- Last gear of a drum drive: an internal gear that turns the drum through its end flange.
- Datum: the drum's axis and the flange's inner face, z = 0, inward positive.
- Pinion: 15 teeth, module 1.5, 20 degrees, profile shift +0.5, case hardened. Its axis is 40.5 mm off the drum's, its teeth run from z = 4 to 27.
- Flange: centring boss 114.94 mm across and 2.5 mm high. On a 124 mm circle, six M5 tapped holes 60 degrees apart from 0, and two 5 mm dowels at 90 and 270 degrees that stand 8 mm out.
- Room: it must pass a 138 mm bore. A fixed housing starts at z = 34, and any screw heads must clear it.
- Load: 152 N m at 46 rpm, for 15,000 hours.
- Runs in gear oil.
- 600 a year.

Centres of 40.5 mm fix the teeth: 15 + 2 × 40.5 / 1.5 = 69. The tooth force is 152 / 0.05175 = 2,940 N. The flanks need a hard skin and the ring must stay round, so I use 31CrMoV9 and nitride it, which distorts little. I estimate a peak flank stress of 1,040 MPa against 1,090 allowed. That margin is small, and a jam could mark the teeth.

The blank is turned to 135 mm outside and 27 mm long. A recess of 115 mm, 3 mm deep, centres it on the boss. The recess is wider than the tooth roots at 108.75 mm, so a broach can run right through. The 24 mm of teeth cover the whole pinion, and their roots have 0.5 mm fillets.

Six 5.5 mm holes take the clamping screws. The dowels stand in radial slots 5.05 mm wide and 5.6 mm long, so they take torque without fighting the recess over the centring.

The part in CadQuery (millimetres):

```python
"""Ring gear. z = 0 is the flange's inner face, as in the brief, but inward is negative here."""

from math import acos, atan2, cos, degrees, hypot, pi, radians, sin, sqrt, tan
import cadquery as cq

SEAT_PLAY = 0.05
M5_CLEAR = 5.5
REGISTER_D = 115
REGISTER_L = 3
RING_GEAR = (1.5, 69, 0.5)
BACKLASH = 0.06
RING_ADDENDUM = 0.85
RING_D = 135
RING_L = 27
RING_CIRCLE = 124
RING_SCREWS = 6
RING_FILLET = 0.5  # at the roots of its teeth
DOWEL_D = 5
DOWEL_ANGLE = 90
DOWEL_DEPTH = 10
DOWEL_SLOT = (DOWEL_D + 0.6, DOWEL_D + SEAT_PLAY)  # radial slots in the ring gear: its register centres it, and the dowels take only torque


def polar(r, angle):
    return r * cos(radians(angle)), r * sin(radians(angle))


def circle_of(d, count, start=0):
    return [polar(d / 2, start + 360 * k / count) for k in range(count)]


def contour(*corners):
    """Half section (radius, z) from corners (diameter, z), listed up the outside and down the bore; a third size chamfers the corner."""
    points, out = [cq.Vector(c[0] / 2, c[1]) for c in corners], []
    for k, (corner, p) in enumerate(zip(corners, points)):
        near = (points[k - 1], points[(k + 1) % len(points)])
        out += [p + (q - p).normalized() * corner[2] for q in near] if len(corner) > 2 else [p]
    return [(p.x, p.y) for p in out]


def pitch_r(gear, addendum=0):
    module, teeth, shift = gear
    return module * (teeth / 2 + shift + addendum)


def ring_opening(gear, tip, root, backlash, fillet):
    """Involute teeth, 20 degrees, one of them on +x, with a longer tip and a shorter root; the fillets are at their tips."""
    module, teeth, shift = gear
    alpha = radians(20)
    base = module * teeth / 2 * cos(alpha)
    start, top = pitch_r(gear, -root), pitch_r(gear, tip)

    def half(r):
        turn = acos(base / r)
        return degrees((pi / 2 + 2 * shift * tan(alpha) - backlash) / teeth + tan(alpha) - alpha - tan(turn) + turn)

    # the fillet's centre lies on the flank's parallel curve, which is the same involute turned by fillet / base
    centre = top - fillet
    lean = half(centre) - degrees(fillet / base)
    flank_end = hypot(base, sqrt(centre**2 - base**2) + fillet)
    x, y = polar(centre, lean)
    dx, dy = polar(fillet, lean + (90 - degrees(acos(base / centre))) / 2)
    middle_r, middle = hypot(x + dx, y + dy), degrees(atan2(y + dy, x + dx))

    radii = [start + (flank_end - start) * k / 3 for k in range(4)]
    outline = cq.Workplane("XY")
    for k in range(teeth):
        at, step = 360 * k / teeth, 360 / teeth
        rising, falling = ([polar(r, at + side * half(r)) for r in radii] for side in (-1, 1))
        outline = (
            outline.spline(rising)
            .threePointArc(polar(middle_r, at - middle), polar(top, at - lean))
            .threePointArc(polar(top, at), polar(top, at + lean))
            .threePointArc(polar(middle_r, at + middle), falling[-1])
            .spline(falling[::-1])
            .threePointArc(polar(start, at + step / 2), polar(start, at + step - half(start)))
        )
    return outline.close()


RING_HOLES, DOWEL_HOLES = circle_of(RING_CIRCLE, RING_SCREWS), circle_of(RING_CIRCLE, 2, DOWEL_ANGLE)
RING_BORE = 2 * pitch_r(RING_GEAR, -RING_ADDENDUM)
RING_BLANK = contour((RING_BORE, -RING_L, 0.5), (RING_D, -RING_L, 0.5), (RING_D, 0, 0.5), (REGISTER_D, 0, 0.5), (REGISTER_D, -REGISTER_L), (RING_BORE, -REGISTER_L))

opening = ring_opening(RING_GEAR, tip=1.25, root=RING_ADDENDUM + 0.02, backlash=-BACKLASH, fillet=RING_FILLET).extrude(-RING_L)

ring = (
    cq.Workplane("XZ")
    .polyline(RING_BLANK)
    .close()
    .revolve(360, (0, 0), (0, 1))
    .cut(opening)
    .copyWorkplane(cq.Workplane("XY"))
    .pushPoints(RING_HOLES)
    .hole(M5_CLEAR)
    .pushPoints(DOWEL_HOLES)
    .slot2D(*DOWEL_SLOT, DOWEL_ANGLE)
    .cutBlind(-DOWEL_DEPTH)
)

result = ring
```
